The woven side of a cabinet ends just above its lowest side rail, and its bottom edge needs a nailing strip there. The rail is a 22 mm round pole, centred 385 mm from the cabinet's middle and running between legs whose axes are 382 mm apart. Binding cane lies along the rail's outer side up to 31 mm from each leg's axis, so 320 mm is free. The weave's inner face hangs 397.5 mm from the middle. Nails from outside go 10 mm deep and must stay hidden. A hand pushing on the weave is the only real load. Two per cabinet come to 800 a year.

This is a straight length of solid 12 mm rattan pole, sawn off and left bare for the glue; it is lacquered with the frame, once the weave is nailed on. Bamboo pole this thin is hollow: it would give the nails little grip and split. The thickness follows from the nails: 10 mm of grip with 2 mm of wood behind the point.

At 300 mm long it leaves 10 mm to the binding cane at each end, so the lashings can vary a little without lifting it.

It rests on the upper outside of the rail, its axis 6.5 mm farther out, which brings its outer side flush with the weave's inner face. A round section needs no fitted seat for this. It touches the rail along a line, where it is glued, and brads driven down through it hold it while the glue sets. No holes are drilled beforehand.

The model, in CadQuery:

```python
"""End bead."""

import cadquery as cq

BEAD = 12
END_BEAD_L = 300

result = (
    cq.Workplane("ZX")
    .workplane(offset=-END_BEAD_L / 2)
    .circle(BEAD / 2)
    .extrude(END_BEAD_L)
)
```
